- Top cross rail in the end wall of a robot cell. It carries two beam ends and hides cables.
- Datum: x from mid-span, height from the underside, depth from the outer face.
- Ends: welded to two steel plates, 120 deep × 200 high, with 1,540 mm between them.
- Beams: bolted to the inner side at x = ±320, height 150, each by two M10 at ±20 mm in x. They may sit 1.5 mm off. Each brings 0.5 kN down.
- Roof: M5 screws from above at x = ±500, depth 60.
- Wall panel: M5 screws from below at x = 0 and ±565, depth 32.
- Cover: 146 mm high, centred at height 100, closes the outer side. It hooks behind an edge 14 mm deep, and locks into a steel lug welded to the opposite edge.
- Cables are laid in from outside.
- Indoors, dry. 40 a year.

Cables must go in from outside while beams hang on the inside, so the rail is a channel, open outwards. It is laser cut from 3 mm S235 and folded with six bends. The end plates and the lug for the cover's lock are welded on before it is powder coated.

The back stands 120 mm deep and takes the beams' bolts in four 13.5 mm holes, which give an M10 1.75 mm of play each way. Lips above and below leave a 150 mm opening, 2 mm clear of the cover at each edge. They turn in 14 mm, which gives the cover its hook and stiffens the free edges.

Two 0.5 kN loads, 450 mm from the ends, bend it by 225 N m. The section modulus is about 100,000 mm³, so the stress is only some 2 N/mm². The sheet is chosen for its threads instead: M5 tapped straight into 3 mm has nearly four turns, so roof and panel need no nuts.

The model, in OpenSCAD:

```openscad
// End header.

$fn = 96;

POST = 120;  // side of a post, depth of a rail
END_BAY = 1550;
HEIGHT = 2200;
ROOF_T = 2;
TOP = HEIGHT - ROOF_T;
THICK = 3;
RETURN = 14;  // depth of the returns round every opening, and of the flaps
RAIL_H = 200;
RAIL_LIP = 25;
HEADER_Z = TOP - RAIL_H;
END_PLATE_T = 5;
ROOF_IN = 60;
END_ROOF_X = [-500, 500];
PANEL_IN = 32;
END_SCREW_X = [-565, 0, 565];
BEAM = 100;
BEAM_Y = 320;
BEAM_BOLT = 20;
BEAM_Z = TOP - BEAM / 2;
BEAM_HOLE = 13.5;
TAP = 5;  // M5
eps = 0.01;

HALF = THICK / 2;
RAIL_BACK = [[POST - HALF, HALF], [POST - HALF, RAIL_H - HALF], [HALF, RAIL_H - HALF]];
OPEN_RAIL = concat(
    [[RETURN, RAIL_LIP - HALF], [HALF, RAIL_LIP - HALF], [HALF, HALF]],
    RAIL_BACK,
    [[HALF, RAIL_H - RAIL_LIP + HALF], [RETURN, RAIL_H - RAIL_LIP + HALF]]
);

function way(a, b) = (b - a) / norm(b - a);
function left(w) = [-w.y, w.x];

// One side of a folded sheet whose bends are all square and to the left.
// middle: bend radius of the middle line, r: bend radius of this side
function side(points, middle, r) =
    let (last = len(points) - 1, steps = $fn / 4)
    concat(
        [points[0] + left(way(points[0], points[1])) * (middle - r)],
        [for (i = [1 : last - 1])
            let (
                before = way(points[i - 1], points[i]),
                after = way(points[i], points[i + 1]),
                centre = points[i] + (after - before) * middle
            )
            for (k = [0 : steps])
                let (a = 90 * k / steps)
                centre + r * (before * sin(a) - after * cos(a))],
        [points[last] + left(way(points[last - 1], points[last])) * (middle - r)]
    );

// Section of a folded sheet along its middle line.
module band(points, t) {
    inner = side(points, 1.5 * t, t);
    outer = side(points, 1.5 * t, 2 * t);
    polygon(concat(outer, [for (i = [len(inner) - 1 : -1 : 0]) inner[i]]));
}

// Hole through one wall, up from its outer face.
module bore(d) {
    translate([0, 0, -eps])
        cylinder(d = d, h = THICK + 2 * eps);
}

// M5 holes in the rail's upper and lower flange.
module rail_taps() {
    for (x = END_ROOF_X)
        translate([x, RAIL_H, -ROOF_IN])
            rotate([90, 0, 0])
                bore(TAP);
    for (x = END_SCREW_X)
        translate([x, 0, -PANEL_IN])
            rotate([-90, 0, 0])
                bore(TAP);
}

module beam_bolts() {
    for (a = [-1, 1], b = [-1, 1])
        translate([a * BEAM_Y + b * BEAM_BOLT, BEAM_Z - HEADER_Z, -POST])
            bore(BEAM_HOLE);
}

difference() {
    rotate([0, 90, 0])
        linear_extrude(height = END_BAY - 2 * END_PLATE_T, center = true)
            band(OPEN_RAIL, THICK);
    rail_taps();
    beam_bolts();
}
```
